Design the foot that joins a sloping tripod leg to the ground. The tripod carries outdoor instruments on roofs and fields.

- The leg is a 30 mm square tube, coated, at 53° to the ground. It turns on an M8 bolt whose centre is 24 mm above the ground.
- The leg and its cap end 14 mm beyond the bolt. The cap's edges are chamfered 1.5 mm.
- The ground fixing is one M12 anchor with a 24 mm washer, outward of the leg and reachable with a socket from above. A 5 mm peg must also fit.
- In the worst gust the leg pulls up with 340 N.
- Rain, frost and standing water.
- Volume: 600 a year.

A single blank of 4 mm S235, laser-cut and with two cheeks bent up, gives both the fork and the ground plate. The cheeks stand 31 mm apart, which leaves play for the coated leg. The leg's lowest corner comes about 19.3 mm below the bolt, and the web's top is 20 mm below it, so the leg just clears.

A tongue 36 mm wide runs outward to a 13 mm anchor hole, 65 mm from the bolt. That is 33 mm clear of the cheeks, enough for a socket. Next to the bends the tongue narrows to 23 mm over 4 mm, so that the cheeks can fold without tearing it. The neck's two outer corners have a 3 mm radius; the two at the bends are sharp.

Uplift bends the tongue. At the washer's edge, 340 × 53 / 96 = 188 MPa; at the neck it is about 186 MPa. Yield is 235 MPa, so 3 mm sheet would fail. The peg hole is 43 mm from the bolt. Galvanising and powder coat follow bending.

The part in FreeCAD (millimetres):

```python
"""Foot. Anchored, its tongue takes the 340 N that a gust of 50 m/s lifts, at under 200 MPa."""

import math
import FreeCAD as App
import Part
from FreeCAD import Vector

CLEAR = {2.5: 2.9, 3: 3.4, 4: 4.5, 5: 5.5, 6: 6.6, 8: 9}
PIVOT = 8  # M8 at every pivot
FOOT_T, U_GAP = 4, 31  # sheet and bend radius; clear width, with room for the coats
FOOT_PIN_Z = 24
EAR_R = 14
FOOT_HEEL, FOOT_CHEEK, FOOT_TOE_H, FOOT_NOTCH, FOOT_NOTCH_R = 22, 32, 17, 4, 3
ANCHOR_X, ANCHOR_D, PEG_X, PEG_D, TONGUE_W = 65, 13, 43, 6, 36  # M12 ground anchor


def rounded_block(width, bottom, top, radius):
    """Block along x, its two long bottom edges rounded."""
    block = Part.makeBox(2 * ANCHOR_X, width, top - bottom, Vector(-ANCHOR_X, -width / 2, bottom))
    edges = [e for e in block.Edges
             if abs(e.CenterOfMass.z - bottom) < 1e-6 and abs(e.CenterOfMass.x) < 1e-6]
    return block.makeFillet(radius, edges)


def channel(height, t):
    """The U of web and cheeks, its underside on z = 0."""
    outside = rounded_block(U_GAP + 2 * t, 0, height, 2 * t)
    inside = rounded_block(U_GAP, t, height + 1, t)
    return outside.cut(inside)


def tangent_point(point, centre, r, side):
    """Where a line from the point touches a circle."""
    way = point - centre
    lean = side * math.sqrt(way.Length**2 - r**2)
    return centre + (way * r + Vector(-way.z, 0, way.x) * lean) * (r / way.Length**2)


def cheek(left, right, pin):
    """Side view of a U piece: up from the web to the corners left and right, and round the pin."""
    first, last = tangent_point(left, pin, EAR_R, -1), tangent_point(right, pin, EAR_R, 1)
    outline = Part.makePolygon([first, left, Vector(left.x, 0, 0), Vector(right.x, 0, 0), right, last])
    ear = Part.Arc(last, pin + Vector(0, 0, EAR_R), first).toShape()
    side = Part.Face(Part.Wire(outline.Edges + [ear]))
    side.translate(Vector(0, -U_GAP, 0))
    body = side.extrude(Vector(0, 2 * U_GAP, 0))
    hole = Part.makeCylinder(CLEAR[PIVOT] / 2, 2 * U_GAP + 2, pin - Vector(0, U_GAP + 1, 0), Vector(0, 1, 0))
    return body.cut(hole)


neck, root = U_GAP - 2 * FOOT_T, FOOT_CHEEK + FOOT_NOTCH
foot = channel(FOOT_PIN_Z + EAR_R + 1, FOOT_T)
foot = foot.common(cheek(Vector(-FOOT_HEEL, 0, FOOT_PIN_Z), Vector(FOOT_CHEEK, 0, FOOT_TOE_H), Vector(0, 0, FOOT_PIN_Z)))

n, w, r = neck / 2, TONGUE_W / 2, FOOT_NOTCH_R
bend = r * (1 - math.sqrt(0.5))  # from the notch's corner to the middle of its fillet, in x and in y
right_side = Part.makePolygon([Vector(root, -n - r, 0), Vector(root, -w, 0), Vector(ANCHOR_X, -w, 0)])
left_side = Part.makePolygon([Vector(ANCHOR_X, w, 0), Vector(root, w, 0), Vector(root, n + r, 0)])
neck_end = Part.makePolygon([
    Vector(root - r, n, 0), Vector(FOOT_CHEEK, n, 0),
    Vector(FOOT_CHEEK, -n, 0), Vector(root - r, -n, 0),
])
tongue = Part.Face(Part.Wire(
    right_side.Edges
    + [Part.Arc(Vector(ANCHOR_X, -w, 0), Vector(ANCHOR_X + w, 0, 0), Vector(ANCHOR_X, w, 0)).toShape()]
    + left_side.Edges
    + [Part.Arc(Vector(root, n + r, 0), Vector(root - bend, n + bend, 0), Vector(root - r, n, 0)).toShape()]
    + neck_end.Edges
    + [Part.Arc(Vector(root - r, -n, 0), Vector(root - bend, -n - bend, 0), Vector(root, -n - r, 0)).toShape()]
)).extrude(Vector(0, 0, FOOT_T))
for x, d in ((ANCHOR_X, ANCHOR_D), (PEG_X, PEG_D)):
    tongue = tongue.cut(Part.makeCylinder(d / 2, FOOT_T + 2, Vector(x, 0, -1)))

result = foot.fuse(tongue).removeSplitter()
Part.show(result)
```
